- Job: the visible half of a toy car's right-handed mecanum wheel. It holds one end of every roller and takes the drive.
- Datum: the wheel's middle plane, z outward.
- Eleven rollers: 16 across, 38.8 long, reaching 47 from the axle. Their steel pins, 2 × 45, cross the middle plane at radius 39, tilted 45°. Rising outward, they lean anticlockwise as seen from outside.
- Axle: hexagon of 7 from z = 9.9 to 13.5, M2 thread in its end.
- Gearbox inside: 40.4 across, screw heads up to z = 11.4.
- Other half: meets this one at z = 0, in one position only. Its four screws (2.3 × 8) enter at radius 23.9 and z = −14.2.
- Trim ring: 56 outside, 48 inside, three 1.64 pegs at radius 25.6.
- Hub cap: soft, with a round plug 6.9 across and 1.4 long, pushed in from outside over the head of the axle's screw.
- Loads: 0.06 N·m; 9 N on one roller, more on landing.
- 200,000 a year.

One moulding has to be rim, spokes and hub. ABS gives a good visible face, and the shape is arranged so that a straight-pull mould makes it, all but two places. The throats of the pin seats are undercut by 0.12 mm a side: they have to spring off the core, and the first shots must show that they keep their size. And as drawn, two of the four posts inside the barrel, at 115° and 312°, end about 1 mm short of the spoke that passes over them. Steel in that gap would be trapped, so both posts must be carried up into the spokes before a mould is cut.

The rim is a folded star of 44.3 mm radius, 2.7 mm inside the treads. Under it hang eleven pin seats, open toward the middle. Each has a 2.08 mm bore behind a 1.84 mm throat, so a pin clicks in and stays while the wheel is closed. The seats' outer corners stick out past the star to 45.3 mm radius, so the plate clears flat ground by 1.7 mm.

A barrel of 27 to 28.8 mm radius runs to the middle plane. Inside it, four posts reach down to the other half's screws. They stand at uneven angles, and a tapered key in the barrel's edge helps, so the halves close one way only. A fin on each post centres the other half.

Six swept spokes dish in to the hub. Its hexagonal socket is 7.2 mm across flats and takes 3.4 mm of the axle's head. One M2 screw clamps the 1.4 mm floor above it. A recess in the face seats the trim ring.

The model, in build123d:

```python
"""Outer plate right."""

import math
from functools import cache
from build123d import *

DRAFT = 1
LONG_DRAFT = 0.6  # on deep bosses, bores and barrels
PILOT_D = 1.8
BOSS_D = 4.8
WHEEL_R = 47
ROLLERS = 11
ROLLER_PITCH = 360 / ROLLERS
ROLLER_ANGLE = 45
ROLLER_D = 16
TREAD_L = 36
ROLLER_R = WHEEL_R - ROLLER_D / 2
ROLLER_CAP_T = 1.4
ROLLER_PIN_L = 45
ROLLER_PLAY = 0.25  # at each end
SEAT_W = 4.6
SEAT_BORE, SEAT_THROAT, SEAT_MOUTH, PIN_END_PLAY = 2.08, 1.84, 3.4, 0.3  # a pin clicks into its seats and has room at each end
WHEEL_HALF = 21.5
PLATE_R, PLATE_T = 44.3, 2
NOTCH_R, NOTCH_AT, NOTCH_HALF = 29.2, 32, 10.7  # a fold starts at this radius, so many degrees past its roller, and is twice this wide at the rim
VALLEY_R, VALLEY_Z, VALLEY_T = 41.4, 14, 2.6
BARREL_OUT, BARREL_IN, POST_RIB_Z, EAR_Z = 28.8, 27, 1, 14.2  # the plates meet in the middle
PILOT_FIN_W, PILOT_FIN_L, PILOT_PLAY = 1.6, 7, 0.1  # a fin on each post centres the inner plate
WHEEL_KEY_AT, WHEEL_KEY_W, WHEEL_KEY_L, WHEEL_KEY_TAPER = 164, 6, 6, 8  # a key in the barrel's seam clocks it
RING_OUT = 28
RING_SEAT = 20.3
RING_PEGS = 3
RING_PEG_R = 25.6
RING_PEG_D = 1.8
SPOKES, SPOKE_SWEEP, SPOKE_T = 6, 58, 2.2
DISH_R, DISH_Z, SPOKE_Z = 23.8, 14.6, 19.8
HUB_D, HUB_FOOT, HUB_TOP = 11, 10.1, 16.4
HUB_CAP_BORE = 6.6
WHEEL_SCREW_R = 23.9
RING_PEG_AT = 42
WHEEL_SCREW_AT = [17 + lobe * ROLLER_PITCH for lobe in (0, 3, 6, 9)]  # uneven, so that the plates go together one way only
WINDOW_R, WINDOW_AT, WINDOW_LEAN, WINDOW_D, WINDOW_L = 17.2, -28, 14, 6, 8.5
WHEEL_AT = 45.5
AXLE_HEX = 7
AXLE_END = 59
HUB_SCREW_D = 2
HUB_SEAT = 14.9


def sin(angle):
    return math.sin(math.radians(angle))


def cos(angle):
    return math.cos(math.radians(angle))


def tan(angle):
    return math.tan(math.radians(angle))


def polar(r, angle, *z):
    return (r * cos(angle), r * sin(angle), *z)


def mirrored(half):
    """A whole outline from its half at +x."""
    return [*half, *((-x, y) for x, y in reversed(half) if x)]


def flat(points):
    return Face(Wire.make_polygon(points))


def turned(*profile):
    """A solid of revolution about z, from (radius, z) corners."""
    return Solid.revolve(flat([(r, 0, z) for r, z in profile]), 360, Axis.Z)


def peg(d, root, tip, draft=DRAFT):
    """A round boss or core pin along z, d across at its root and drafted toward its tip."""
    return turned((0, root), (d / 2, root), (d / 2 - abs(tip - root) * tan(draft), tip), (0, tip))


def pilot(mouth, tip):
    """The hole for a tapping screw, with its lead-in."""
    way = math.copysign(1, tip - mouth)
    return turned((0, mouth - way * 0.1), (PILOT_D / 2 + 0.35, mouth - way * 0.1), (PILOT_D / 2 + 0.02, mouth + way * 0.4), (PILOT_D / 2 + 0.02 - abs(tip - mouth) * tan(LONG_DRAFT), tip), (0, tip))


def faceted(polygons):
    """A solid bounded by flat polygons."""
    return Solid(Shell([flat(p) for p in polygons])).fix()


def prism(outline, root, tip, draft=DRAFT):
    """A polygon drawn from z = root to z = tip, its sides drafted toward the tip."""
    corners = [Vector(*p) for p in outline]
    turn = math.copysign(1, sum(a.cross(b).Z for a, b in zip(corners, corners[1:] + corners[:1])))
    inward = [Vector(0, 0, turn).cross(b - a).normalized() for a, b in zip(corners, corners[1:] + corners[:1])]
    lean = abs(tip - root) * tan(draft)
    low = [p + Vector(0, 0, root) for p in corners]
    high = [p + (inward[k - 1] + inward[k]) * (lean / (1 + inward[k - 1].dot(inward[k]))) + Vector(0, 0, tip) for k, p in enumerate(corners)]
    return faceted([low, high, *([low[k - 1], low[k], high[k], high[k - 1]] for k in range(len(low)))])


def block(x0, x1, y0, y1, root, tip, draft=DRAFT):
    return prism([(x0, y0), (x1, y0), (x1, y1), (x0, y1)], root, tip, draft)


def hexagon(flats):
    return [polar(flats / 2 / cos(30), 60 * k) for k in range(6)]


def at_angles(r, angles):
    return Locations(*(Location(polar(r, at), at) for at in angles))


ROLLER_PLANE = Plane((ROLLER_R, 0, 0), x_dir=(1, 0, 0), z_dir=(0, cos(ROLLER_ANGLE), sin(ROLLER_ANGLE)))  # of a right-handed wheel


def folds(drop, valley_drop, reach=1.0, pull_in=0.0):
    """The rim's folded face, lowered by drop: its polygons and its outer edge."""
    inner, outer, faces = [], [], []
    for k in range(ROLLERS):
        at = NOTCH_AT + k * ROLLER_PITCH
        apex = Vector(polar(NOTCH_R, at, WHEEL_HALF - drop))
        rim = [polar(PLATE_R - pull_in, at - NOTCH_HALF, WHEEL_HALF - drop), polar(VALLEY_R - pull_in, at, VALLEY_Z - valley_drop), polar(PLATE_R - pull_in, at + NOTCH_HALF, WHEEL_HALF - drop)]
        inner.append(apex)
        outer += [apex + (Vector(p) - apex) * reach for p in rim]
    for k, apex in enumerate(inner):
        faces += [[apex, outer[3 * k], outer[3 * k + 1]], [apex, outer[3 * k + 1], outer[3 * k + 2]]]
    faces.append([p for k, apex in enumerate(inner) for p in (outer[3 * k], apex, outer[3 * k + 2])])
    return faces, outer


def under_folds(drop, floor, reach=1.5):
    """All that lies under the rim's outer face."""
    faces, rim = folds(drop, drop, reach)
    low = [Vector(p.X, p.Y, floor) for p in rim]
    return faceted([*faces, low, *([rim[k - 1], rim[k], low[k], low[k - 1]] for k in range(len(rim)))])


@cache
def lobed_rim():
    """The folded star that both plates share, with a seat for each roller pin: a flared mouth, a throat and a round bore."""
    top, high = folds(0, 0)
    bottom, low = folds(PLATE_T, VALLEY_T)
    start, half, pin = TREAD_L / 2 + ROLLER_CAP_T + ROLLER_PLAY, SEAT_W / 2, SEAT_BORE / 2
    with BuildPart() as seat:
        with BuildSketch(ROLLER_PLANE.offset(start)):
            with BuildLine():
                bow = ThreePointArc((-half, 0), (0, half), (half, 0))
                Polyline(bow @ 1, (half + 0.25, -12), (-half - 0.25, -12), bow @ 0)
            make_face()
        extrude(amount=7)
        add(under_folds(0, 0), mode=Mode.INTERSECT)
    end, throat, mouth = ROLLER_PIN_L / 2 + PIN_END_PLAY, SEAT_THROAT / 2, SEAT_MOUTH / 2
    lip = math.sqrt(pin**2 - throat**2)
    with BuildPart() as pocket:
        with BuildSketch(ROLLER_PLANE.offset(end)):
            with BuildLine():
                bow = ThreePointArc((-throat, lip), (0, -pin), (throat, lip))
                Polyline(bow @ 1, (mouth, half + 0.2), (mouth + 0.05, 4), (-mouth - 0.05, 4), (-mouth, half + 0.2), bow @ 0)
            make_face()
        extrude(amount=start - end - 1)
        split(bisect_by=Plane((0, (end + pin - 0.2) * cos(ROLLER_ANGLE), 0), z_dir=(0, -1, 0)))
    with BuildPart() as rim:
        add(faceted([*top, *bottom, *([high[k - 1], high[k], low[k], low[k - 1]] for k in range(len(high)))]))
        with PolarLocations(0, ROLLERS):
            add(seat.part)
            add(pocket.part, mode=Mode.SUBTRACT)
    return rim.part


def pinwheel(high, low):
    """The swept spokes as one folded sheet between two offsets from its face."""
    hub, rim = [], []
    for k in range(SPOKES):
        at = k * 360 / SPOKES
        hub += [polar(HUB_D / 2 - 0.9, at - 7, HUB_TOP - 0.4), polar(HUB_D / 2 - 0.9, at + 7, HUB_TOP - 0.4), polar(HUB_D / 2 - 0.9, at + 24, HUB_TOP - 1.6), polar(HUB_D / 2 - 0.9, at + 38, HUB_TOP - 1.6)]
        rim += [polar(DISH_R + 2.2, at - SPOKE_SWEEP + turn, z) for turn, z in ((-1.5, SPOKE_Z), (1.5, SPOKE_Z), (14, DISH_Z), (34, DISH_Z))]
    faces, count = [], len(hub)
    (hub_a, rim_a), (hub_b, rim_b) = ([[(x, y, z + off) for x, y, z in ring] for ring in (hub, rim)] for off in (high, low))
    for k in range(count):
        for a, b in ((hub_a, rim_a), (hub_b, rim_b)):
            faces += [[a[k - 1], b[k - 1], b[k]], [a[k - 1], b[k], a[k]]]
        faces += [[hub_a[k - 1], hub_a[k], hub_b[k], hub_b[k - 1]], [rim_a[k - 1], rim_a[k], rim_b[k], rim_b[k - 1]]]
    return faceted(faces)


def spoke_windows():
    """A teardrop between each two spokes."""
    with BuildSketch(Plane.XY.offset(HUB_FOOT)) as windows:
        with PolarLocations(0, SPOKES):
            with Locations(Location(polar(WINDOW_R, WINDOW_AT), WINDOW_AT - WINDOW_LEAN)):
                Circle(WINDOW_D / 2)
                Polygon((-0.8, -0.47 * WINDOW_D), (-0.8, 0.47 * WINDOW_D), (-WINDOW_L, 0.5), (-WINDOW_L, -0.5), align=None)
    return windows.sketch


def wheel_key(play=0.0):
    """The tapered tongue on the barrel's seam, as a block along x; or with play its notch."""
    root, tip = WHEEL_KEY_W / 2 + play, WHEEL_KEY_W / 2 + play - WHEEL_KEY_L * tan(WHEEL_KEY_TAPER)
    outline = mirrored([(root, 0), (tip, -WHEEL_KEY_L - 3 * play)])
    return Solid.extrude(flat([(BARREL_IN - 1, y, z) for y, z in outline]), (BARREL_OUT - BARREL_IN + 2, 0, 0))


@cache
def make_outer_plate_right():
    under, lean, foot = WHEEL_HALF - PLATE_T, WHEEL_HALF * tan(LONG_DRAFT), DISH_Z - SPOKE_T - 0.2
    with BuildPart() as dish:
        add(pinwheel(0, -SPOKE_T))
        extrude(spoke_windows(), amount=WHEEL_HALF, mode=Mode.SUBTRACT)
        add(peg(2 * DISH_R + 0.2, SPOKE_Z + 1, HUB_FOOT), mode=Mode.INTERSECT)
    with BuildPart() as plate:
        add(lobed_rim())
        add(peg(2 * RING_OUT + 0.4, WHEEL_HALF + 1, under - 1), mode=Mode.SUBTRACT)
        add(turned((BARREL_OUT + 0.4, under + 0.5), (RING_OUT + 0.3, RING_SEAT), (0, RING_SEAT), (0, foot), (DISH_R + 0.6, foot), (DISH_R + 1, under - 1.2),
                   (BARREL_IN, under - 1.2), (BARREL_IN + lean, 0), (BARREL_OUT - lean, 0), (BARREL_OUT, under - 0.6)))  # ring seat and half the barrel
        add((Rot(0, 0, WHEEL_KEY_AT) * wheel_key()) & turned((BARREL_IN + lean, 0), (BARREL_OUT - lean, 0), (BARREL_OUT - 2 * lean, -WHEEL_HALF), (BARREL_IN + 2 * lean, -WHEEL_HALF)))
        with at_angles(WHEEL_SCREW_R, WHEEL_SCREW_AT):  # posts for the inner plate's screws
            add(peg(BOSS_D + 0.4, under - 0.5, -EAR_Z, LONG_DRAFT))
            add(block(0.4, BARREL_IN + 0.8 - WHEEL_SCREW_R, -1.4, 1.4, under - 0.5, POST_RIB_Z, LONG_DRAFT))
            crest = BARREL_IN + lean - PILOT_PLAY - WHEEL_SCREW_R
            fin = [(1.6, POST_RIB_Z + 0.5), (crest, POST_RIB_Z + 0.5), (crest - PILOT_FIN_L * tan(DRAFT), -PILOT_FIN_L), (1.6, -PILOT_FIN_L - 3)]
            add(Solid.extrude(flat([(x, -2, z) for x, z in fin]), (0, 4, 0)) & block(0, 5, -PILOT_FIN_W / 2, PILOT_FIN_W / 2, POST_RIB_Z + 1, -EAR_Z, LONG_DRAFT))
            add(pilot(-EAR_Z, EAR_Z / 4), mode=Mode.SUBTRACT)
        add(turned((0, RING_SEAT + 1), (DISH_R - 0.1, RING_SEAT + 1), (DISH_R - 0.8, DISH_Z + 2), (DISH_R - 2.6, DISH_Z - 0.4), (0, DISH_Z - 0.4)), mode=Mode.SUBTRACT)  # bowl
        with BuildPart(mode=Mode.SUBTRACT):  # the hollow behind the spokes
            add(pinwheel(-SPOKE_T / 2, -SPOKE_T - 7))
            add(peg(2 * DISH_R - 1, HUB_FOOT - 1, RING_SEAT), mode=Mode.INTERSECT)
            with at_angles(WHEEL_SCREW_R, WHEEL_SCREW_AT):
                add(peg(BOSS_D + 0.4, under - 0.5, -EAR_Z, LONG_DRAFT), mode=Mode.SUBTRACT)
        add(peg(2 * DISH_R - 5.4, foot - 1, DISH_Z), mode=Mode.SUBTRACT)
        add(dish.part)
        add(peg(HUB_D + 0.3, HUB_TOP, HUB_FOOT))
        add(prism(hexagon(AXLE_HEX + 0.2), HUB_FOOT, AXLE_END - WHEEL_AT, 0.5), mode=Mode.SUBTRACT)  # socket for the axle's head
        add(peg(HUB_CAP_BORE, HUB_TOP + 1, HUB_SEAT, 0), mode=Mode.SUBTRACT)
        add(peg(HUB_SCREW_D + 0.3, HUB_TOP, HUB_FOOT, 0), mode=Mode.SUBTRACT)
        with PolarLocations(RING_PEG_R, RING_PEGS, RING_PEG_AT):
            add(peg(RING_PEG_D, RING_SEAT + 1, under - 2, 0), mode=Mode.SUBTRACT)
    return plate.part


result = make_outer_plate_right()
```
